Double-acting air piston that turns a pinion through teeth on its side. Datum: mid-length, on the cylinder's axis.

- Cylinder: 12 H7, anodised aluminium, greased; stroke ±9.42 mm
- Pinion: module 0.6, 20°, 6.6 mm wide, axis 10 mm to the side; rack reference line 3.7 mm from the cylinder's axis
- Around the pinion's axis: a 19 mm bearing from 3.6 mm below mid-plane, a 14.5 mm ring from 3.3 mm above
- The cylinder wall is open or relieved to ±9.8 mm at the pinion; sealing lips must stay outside this
- End faces at ±31.5 mm, each with a cup 10 mm across and 1 mm deep
- Seals: two lip rings 12 × 7.5 × 2, lip 1.6 mm from the inner side
- Pressure: up to 8 bar, 90 N
- 1,000 a year

A steel piston sliding on an anodised film must be hard and free of sharp edges. I turn it from 16MnCr5, mill and cut the teeth, case-harden, grind to 11.95 mm and tumble it.

Fifteen tooth gaps cover 28.3 mm, enough for the 18.85 mm stroke plus the mesh. The teeth stand on a strip 6 mm wide. On each side a rebate goes down to 0.2 mm from the axis, because a full round would hit the bearing and the ring; the bearing is cleared by 0.3 mm.

The seal grooves start 19.35 mm from the middle. At stroke end the lip is at 19.35 + 1.6 − 9.42 = 11.5 mm, outside the relieved 9.8 mm.

The collar outside each groove is only 9.6 mm across. The seal stretches 28% to pass it, against 59% over the full diameter. It enters the end cup, so the piston can be 45.4 mm long and still keep 0.4 mm to the cup's floor.

The model, in CadQuery:

```python
"""Piston. Lies along x, with its teeth toward -y."""

from math import pi, radians, tan
import cadquery as cq

EDGE = 0.3
BORE_Y = 10
MODULE = 0.6
TEETH = 20
PRESSURE_ANGLE = 20
SHIFT = 0.5
PITCH_R, TOOTH_PITCH = MODULE * TEETH / 2, pi * MODULE
RACK_LINE = PITCH_R + SHIFT * MODULE  # from the pinion's axis to the reference line of the piston's teeth
FACE_W = 6  # width of the toothed strip
CORNER_R = 0.5  # milled inside corners
PISTON_D, PISTON_END, RETAINER_D, RETAINER_CHAMFER = 11.95, 22.7, 9.6, 0.5
SEAL_GROOVE_D = 7.5
SEAL_GROOVE_X = 19.35
SEAL_GROOVE_W = 2.15
PISTON_FLAT, PISTON_GAPS = 15.8, 15
REBATE_END, REBATE_R, REBATE_Y = 17.9, 1.6, -0.2  # the rebate clears the bearing


def rack_gaps(count, pitch_y, way):
    """The spaces between rack teeth that point along way * y, centred on x = 0."""
    slope = tan(radians(PRESSURE_ANGLE))
    levels = (-1.25 * MODULE, 1.1 * MODULE)
    right = [(TOOTH_PITCH / 4 + h * slope, pitch_y + way * h) for h in levels]
    corners = (right + [(-x, y) for x, y in reversed(right)])[::way]
    return cq.Sketch().rarray(TOOTH_PITCH, 1, count, 1).polygon([*corners, corners[0]])


r, groove, retainer = PISTON_D / 2, SEAL_GROOVE_D / 2, RETAINER_D / 2
end = [(SEAL_GROOVE_X - EDGE, r), (SEAL_GROOVE_X, r - EDGE), (SEAL_GROOVE_X, groove), (SEAL_GROOVE_X + SEAL_GROOVE_W, groove),
       (SEAL_GROOVE_X + SEAL_GROOVE_W, retainer), (PISTON_END - RETAINER_CHAMFER, retainer),
       (PISTON_END, retainer - RETAINER_CHAMFER), (PISTON_END, 0)]
pitch_y = RACK_LINE - BORE_Y
body = (
    cq.Workplane("XY")
    .polyline([(-x, y) for x, y in reversed(end)] + end)
    .close()
    .revolve(360, (0, 0, 0), (1, 0, 0))
)

# A flat down to the tips of the teeth, and a rebate on each side of them
flat = (
    cq.Workplane("XY", origin=(0, pitch_y - MODULE - r / 2, 0))
    .box(2 * PISTON_FLAT, r, 2 * r)
    .edges("|Z")
    .fillet(CORNER_R)
)
rebates = (
    cq.Workplane("XZ", origin=(0, REBATE_Y, 0))
    .rarray(1, FACE_W + r, 1, 2)
    .rect(2 * REBATE_END, r)
    .extrude(r)
    .edges("|Y")
    .fillet(REBATE_R)
    .faces(">Y")
    .edges()
    .fillet(CORNER_R)
)
gaps = cq.Workplane("XY").placeSketch(rack_gaps(PISTON_GAPS, pitch_y, -1)).extrude(r, both=True)

result = body.cut(flat).cut(rebates).cut(gaps)
```
